- A bearing for the link that joins a gauge's Bourdon tube to its toothed sector. One sits at each end of the link.
- Link: 0.8 mm thick, with 3.2 mm holes. It must turn freely but hardly shift, because one percent of the scale is only 0.028 mm here.
- Sector end: an M2 bolt stands in a 2.7 mm wide slot, in a tail 5.7 mm wide. An M2 lock nut, 4 mm across flats, is tightened on top. The link turns 22.5 degrees.
- Tube end: an M2 screw with a 4 mm head goes into a tapped lug. The link turns about 3 degrees.
- The lug's face lies 0.7 mm further back than the tail's, and the link must run parallel to both.
- Pull in the link: 2 N at most (estimate). A light hairspring on the pointer's shaft draws the link one way.
- Dry inside the case, -40 to +60 °C.
- 80,000 a year, two per gauge.

Screw and nut must be tight while the link stays free. A flanged sleeve takes the clamping force and gives the link a smooth journal in place of a thread.

- **Journal:** 3.18 mm in the 3.2 mm hole, ground, because slack here shows on the dial. The 0.02 mm of play is 0.7% of the scale at each end. A 3.12 mm journal would have 0.08 mm, nearly 3%, and the light hairspring can't be trusted to hold the link to one side when the gauge shakes. A punched hole can stray by more than 0.02 mm, so the link's designer is asked to ream both holes to 3.2 mm within 0.006 mm. With the journal ground within 0.004 mm, the play then stays between 0.01 and 0.03 mm, about 1% at worst. The journal is 1.2 mm long for a 0.8 mm link, so 0.4 mm of end play remains after tightening.
- **Flange:** 4.5 mm across, it bridges the 2.7 mm slot with 0.9 mm on each side; the bare journal would overlap by only 0.2 mm. On the tube's lug the sleeve is turned over, and the flange keeps the link on.
- **Flange thickness:** 0.7 mm, the step between the two faces. Both journals then start at the same depth and the link runs flat.
- **Bore:** 2.1 mm, to pass M2.

At 80,000 a year it is cold-formed from stainless 304 wire with its bore, and only the journal is ground.

The model, in FreeCAD:

```python
"""Pivot sleeve."""

import FreeCAD as App
import Part
from FreeCAD import Vector

LINK_HOLE_D = 3.2
SLEEVE_D, SLEEVE_FLANGE_T, SLEEVE_H, SLEEVE_BORE = 4.5, 0.7, 1.9, 2.1
PLAY = 0.01  # all round the journal
SLEEVE_STEPS = [(SLEEVE_D, SLEEVE_FLANGE_T), (LINK_HOLE_D - 2 * PLAY, SLEEVE_H - SLEEVE_FLANGE_T)]


def stepped(steps):
    """Cylinders stacked along Z."""
    cylinders = []
    z = 0
    for diameter, length in steps:
        cylinders.append(Part.makeCylinder(diameter / 2, length, Vector(0, 0, z)))
        z += length
    return cylinders[0].multiFuse(cylinders[1:]).removeSplitter()


bore = Part.makeCylinder(SLEEVE_BORE / 2, SLEEVE_H + 2, Vector(0, 0, -1))
sleeve = stepped(SLEEVE_STEPS).cut(bore)

result = sleeve
Part.show(result)
```
